A gearmotor lifts the door of a delivery robot by a rack. Design the gear on its shaft.

Measure along the shaft from the motor's mounting face. A 3 mm bracket lies on that face, with screw heads up to 5.5 mm. The shaft is 8 mm thick and ends at 27 mm, with a flat from 5 mm on, 3 mm from its axis. The rack is acetal, module 1, 20 degrees, and lies between 17 and 27 mm. The motor's seat is adjustable, so you may choose the distance between shaft and rack, up to 20 mm at the pitch line.

The motor gives 60 rpm and 1.5 N m. The door should run at 100 to 125 mm/s and needs at least 75 N. A hand forcing the shut door puts 200 N on the teeth. There are some dozens of strokes a day, and no grease, since guests' food is near. 3,000 a year.

At one turn a second, the speed limits allow 32 to 39 teeth. I take 36: π × 36 = 113 mm/s, and 1.5 N m / 18 mm = 83 N, so both sides have slack.

Brass runs dry against acetal, does not rust, and cuts quickly. The blank is turned and reamed in one chucking and hobbed on its bore, so the teeth run true to the shaft. They are 10 mm wide, like the rack, and thinned by 0.15 mm for backlash, because plastic swells.

A hub, 20 mm wide and 10 long, points toward the motor and ends at 7 mm, clear of the screw heads. It holds an M5 set screw on the shaft's flat, where a key reaches it beside the rack.

A forced door puts 200 × 0.018 = 3.6 N m on the gear. The teeth bear that well; the set screw on its narrow flat is the weakest point, and has to be tested.

The part in CadQuery (millimetres):

```python
"""Pinion. z = 0 is its toothed end, 27 mm from the motor's mounting face; z points toward the motor."""

from math import acos, cos, pi, radians, sin, tan
import cadquery as cq

MODULE, TEETH, FACE, BACKLASH = 1, 36, 10, 0.15
PITCH_R = MODULE * TEETH / 2
HUB_D = 20
HUB_L = 10
SHAFT_D = 8

base, root, tip = PITCH_R * cos(radians(20)), PITCH_R - 1.25 * MODULE, PITCH_R + MODULE


def polar(r, angle):
    return r * cos(angle), r * sin(angle)


def flank(r, side, tooth):
    involute = [tan(a) - a for a in (radians(20), acos(min(base / r, 1)))]
    angle = 2 * pi * tooth / TEETH + side * ((pi * MODULE / 2 - BACKLASH) / (2 * PITCH_R) + involute[0] - involute[1])
    return polar(r, angle)


profile = cq.Workplane("XY").moveTo(*flank(root, -1, 0))
for k in range(TEETH):
    profile = (
        profile
        .threePointArc(flank(PITCH_R, -1, k), flank(tip, -1, k))
        .threePointArc(polar(tip, 2 * pi * k / TEETH), flank(tip, 1, k))
        .threePointArc(flank(PITCH_R, 1, k), flank(root, 1, k))
        .threePointArc(polar(root, 2 * pi * (k + 0.5) / TEETH), flank(root, -1, k + 1))
    )

pinion = (
    profile.close().extrude(FACE)
    .faces(">Z").workplane().circle(HUB_D / 2).extrude(HUB_L)
    .faces(">Z").edges().chamfer(0.5)
    .faces(">Z").workplane().cskHole(SHAFT_D, SHAFT_D + 0.8, 90)
)

set_screw = cq.Workplane("YZ", origin=(0, 0, FACE + HUB_L / 2)).circle(5 / 2).extrude(HUB_D)

result = pinion.cut(set_screw)
```
